Between a pen's button and its click rotor runs a slider that must not turn; it moves 6.5 mm forward at each press, pushes with about 2 N, and is clicked far more often than writing needs. From the front face of the lip that stops it at rest, backward positive, the ABS guide ahead has a 6.5 mm bore with four slots 1.6 mm wide and 8.1 mm across, and the lip is bored 6.5 mm; the button's rim sits at 7.6 mm, its 5.1 mm bore 14.6 mm deep with catching ledges 3.2 mm inside. The rotor meets it at -3.4 mm with eight V teeth 0.8 mm high, which must start 12° out of mesh, and sends a 4.1 mm pivot up to 6.1 mm; the yearly need is 2,000,000. Seen from the button, the rotor turns anticlockwise, and while the slots hold it, one of its teeth peaks in line with each slot's anticlockwise side.

Constant clicking against ABS calls for a material that slides dry, so this is moulded acetal. The hub is 6.2 mm across and the four guides 1.3 mm wide, which leaves 0.15 mm of play a side in bore and slots. The guides' rear faces meet the lip at rest.

The front end carries eight V teeth, turned so that they meet the rotor's 12° out of mesh. While the rotor is held in the same slots the teeth cannot mesh, so they load it to turn as soon as it is free. A 4.4 mm bore takes the rotor's pivot and narrows behind it.

The button snaps on to a 5.2 mm stem, 0.1 mm tight. Two crescent barbs stand 0.45 mm proud, and a slit 1.6 mm wide and 12 mm long lets the halves close until the barbs fit the button's bore. The slit runs well past the stem, so the bending is spread over a longer arm.

The model, in CadQuery:

```python
"""Plunger. Slides in the cam without turning, and drives the rotor by its teeth

Its z runs backward from the tips of its teeth, which at rest lie 3.4 mm ahead of the lip's front face.
"""

from math import radians, tan
import cadquery as cq

DRAFT_ANGLE = 0.6
LEAD_IN = 0.3
ROOT_R = 0.2
PLAY = 0.15
TIGHT = 0.05
DRAFT = tan(radians(DRAFT_ANGLE))
POINT_OUT = 3.5
NOSE_L = 18.5
SLEEVE_R = 5.1
GRIP_L = 33
RING_L = 1
BARREL_L = 76.5
COLLAR_L = 13
BUTTON_OUT = 10
BUTTON_L = 16
STEM_R = 2.6
STEM_L = 6
BARB_AT, BARB_L, BARB_H, SLIT_W, SLIT_L = 3.4, 1.8, 0.5, 1.6, 12  # the plunger's snap
TEETH, LUGS, TOOTH_H, OUT_OF_MESH = 8, 4, 0.8, 12
TRAVEL = 4.5
OVERTRAVEL = 2
RAIL_R, SLOT_R, SLOT_W, LIP_L = 3.25, 4.05, 1.6, 1.1
PLUNGER_BORE_R, STEM_BORE_R, PLUNGER_HEAD, GUIDE_L = 2.2, 1.6, 3.4, 2.4
PIVOT_L = 9.5
STEP, STROKE = 360 / TEETH, TRAVEL + OVERTRAVEL
HUB_R, LUG_R = RAIL_R - PLAY, SLOT_R - PLAY
GRIP_X = POINT_OUT + NOSE_L
BARREL_X = GRIP_X + GRIP_L + RING_L
COLLAR_X = BARREL_X + BARREL_L
BUTTON_X = COLLAR_X + COLLAR_L + BUTTON_OUT - BUTTON_L
LIP_X = BUTTON_X - STROKE - LIP_L  # the lip stops the plunger's guides in front and the button's rim behind
PLUNGER_X = LIP_X - PLUNGER_HEAD  # tips of the plunger's teeth


def turn(angle):
    """A turn about the plunger's axis."""
    return cq.Location((0, 0, 0), (0, 0, 1), angle)


def ramp(start, end, z_start, z_end, z_base):
    """A sector between two angles, flat at z_base, whose other face winds from z_start to z_end."""
    inner, outer = PLUNGER_BORE_R - 0.5, SLEEVE_R + 0.5
    sections = []
    for share in (0, 0.25, 0.5, 0.75, 1):
        z = z_start + (z_end - z_start) * share
        section = (
            cq.Workplane("XZ")
            .polyline([(inner, z_base), (outer, z_base), (outer, z), (inner, z)])
            .close()
        )
        sections.append(section.val().moved(turn(start + (end - start) * share)))
    return cq.Solid.makeLoft(sections)


def vee(z_base):
    """The two flanks of one V tooth, which peaks at angle 0."""
    return [ramp(-STEP / 2, 0, 0, TOOTH_H, z_base), ramp(0, STEP / 2, TOOTH_H, 0, z_base)]


def lug_section():
    """The four keys that run in the cam's slots."""
    places = [turn(i * 360 / LUGS) * cq.Location((LUG_R, -SLOT_W / 2, 0)) for i in range(LUGS)]
    return (
        cq.Sketch()
        .push(places)
        .rect(LUG_R, SLOT_W - 2 * PLAY)
        .reset()
        .circle(LUG_R, mode="i")
        .circle(STEM_R, mode="s")
    )


def plunger_bore():
    """The room for the rotor's pivot, which narrows inside the stem"""
    shoulder = BUTTON_X - PLUNGER_X
    return (
        cq.Workplane("XZ")
        .polyline([
            (0, 0), (PLUNGER_BORE_R, 0), (PLUNGER_BORE_R - DRAFT * PIVOT_L, PIVOT_L + LEAD_IN),
            (STEM_BORE_R + DRAFT * STEM_L, shoulder - LEAD_IN), (STEM_BORE_R, shoulder + STEM_L),
            (0, shoulder + STEM_L),
        ])
        .close()
        .revolve()
    )


shoulder = BUTTON_X - PLUNGER_X
end, barb_r = shoulder + STEM_L, STEM_R - TIGHT
plunger = (
    cq.Workplane("XZ")
    .moveTo(0, 0)
    .lineTo(HUB_R - DRAFT * PLUNGER_HEAD, 0)
    .lineTo(HUB_R, PLUNGER_HEAD)
    .lineTo(HUB_R - DRAFT * (shoulder - PLUNGER_HEAD), shoulder)
    .lineTo(STEM_R + ROOT_R, shoulder)
    .tangentArcPoint((-ROOT_R, ROOT_R))
    .lineTo(STEM_R, end - LEAD_IN)
    .lineTo(STEM_R - LEAD_IN / 3, end)
    .lineTo(0, end)
    .close()
    .revolve()
)
for offset in (BARB_H, -BARB_H):  # crescent barbs, which close up to a circle of the button's bore
    barb = (
        cq.Workplane("XZ", origin=(offset, 0, shoulder + BARB_AT))
        .polyline([(0, 0), (barb_r, 0), (barb_r, LEAD_IN), (barb_r - BARB_H, BARB_L), (0, BARB_L)])
        .close()
        .revolve()
    )
    plunger = plunger.union(barb)
plunger = plunger.cut(plunger_bore())

flanks = [flank.moved(turn(OUT_OF_MESH + i * STEP)) for flank in vee(-1) for i in range(TEETH)]
plunger = cq.Workplane(obj=plunger.val().cut(*flanks))

guides = (
    cq.Workplane("XY", origin=(0, 0, PLUNGER_HEAD))
    .placeSketch(lug_section())
    .extrude(-GUIDE_L)
)
slit = (  # the slit lets the barbs spring in
    cq.Workplane("XZ", origin=(0, 0, end))
    .slot2D(2 * SLIT_L, SLIT_W, 90)
    .extrude(LUG_R, both=True)
)

result = plunger.union(guides).cut(slit)
```
